A small camera tilts by a motor whose shaft is too far from the tilt axis for one pair of gears. Design the gear between them.

All three axes are parallel and in one line. From your gear's axis, the motor's pinion (17 teeth) is 14.25 mm one way, and the driven wheel (40 teeth) is 20 mm the other way. Both are module 0.5, 20 degrees, 3 mm wide. Your gear turns on a fixed 3 mm steel pin that is held at both ends. The greased, sealed pocket is 22 mm wide round your axis and 3.9 mm deep.

A slip clutch in the driven wheel limits its torque to 0.4 N m. Speed is about 5 rpm, in short moves. 600 a year.

The distances leave one tooth count: 2 × 20 / 0.5 − 40 = 40 teeth, which also suits the pinion, (40 + 17) × 0.5 / 2 = 14.25. That makes the gear 21 mm across, with 0.5 mm to the pocket's wall.

At the clutch's limit, each mesh carries 0.4 / 0.010 = 40 N. Over 3 mm of width that bends the teeth with about 40 / (3 × 0.5 × 0.39) = 68 MPa, which free-cutting brass bears. Both meshes push the gear the same way, so the pin takes 80 N, or 9 MPa on 3 × 3 mm.

Brass runs well on a greased steel pin at this speed, so I need no separate bush. The bore is reamed to 3.03 mm. The blank is turned, then hobbed. It has no boss: a plain 3 mm disc matches its partners and leaves 0.9 mm of the pocket's depth free.

The part in build123d (millimetres):

```python
"""Idler."""

import math
from build123d import *

def sin(degrees):
    return math.sin(math.radians(degrees))


def cos(degrees):
    return math.cos(math.radians(degrees))


def tan(degrees):
    return math.tan(math.radians(degrees))


def polar(radius, degrees):
    return radius * cos(degrees), radius * sin(degrees)


MODULE = 0.5
WHEEL_TEETH = 40
GEAR_W = 3
BACKLASH = 0.04
GEAR_D = MODULE * (WHEEL_TEETH + 2)
IDLER_BORE = 3.03
CUT = Mode.SUBTRACT


def half_section(outside, inside=0, grooves=(), recesses=()):
    """The section of a turned piece in the XZ plane. inside is an outline or the diameter of a plain bore."""
    if not isinstance(inside, list):
        inside = [(inside, outside[0][1]), (inside, outside[-1][1])]
    with BuildSketch(Plane.XZ) as section:
        Polygon(*[(d / 2, z) for d, z in outside + inside[::-1]], align=None)
        for d, z0, z1 in grooves:
            with Locations((d / 2, z0)):
                Rectangle(d, z1 - z0, align=Align.MIN, mode=CUT)
        for d, z0, z1 in recesses:
            with Locations((0, z0)):
                Rectangle(d / 2, z1 - z0, align=Align.MIN, mode=CUT)
    return section.sketch


def tooth_gaps(teeth, z):
    """The gaps of an involute spur gear at height z, a tooth standing on +x."""
    pitch_r = MODULE * teeth / 2
    base_r, root_r, tip_r = pitch_r * cos(20), pitch_r - 1.25 * MODULE, pitch_r + 1.2 * MODULE

    def half_gap(r):
        pressure = math.acos(base_r / max(r, base_r))
        return math.degrees((math.pi * MODULE / 2 + BACKLASH) / (2 * pitch_r) - (tan(20) - math.radians(20)) + math.tan(pressure) - pressure)

    with BuildSketch() as gap:
        with BuildLine():
            flanks = [[polar(r, side * half_gap(r)) for r in (root_r, pitch_r, tip_r)] for side in (-1, 1)]
            for flank in flanks:
                ThreePointArc(*flank)
            Line(flanks[0][0], flanks[1][0])
            Line(flanks[0][2], flanks[1][2])
        make_face()
    with BuildSketch(Plane.XY.offset(z)) as gaps:
        with PolarLocations(0, teeth, 180 / teeth):
            add(gap.sketch)
    return gaps.sketch


inside = IDLER_BORE

with BuildPart() as wheel:
    revolve(half_section([(GEAR_D, 0), (GEAR_D, GEAR_W)], inside), Axis.Z)
    extrude(tooth_gaps(WHEEL_TEETH, 0), GEAR_W, dir=(0, 0, 1), mode=CUT)

result = wheel.part
```
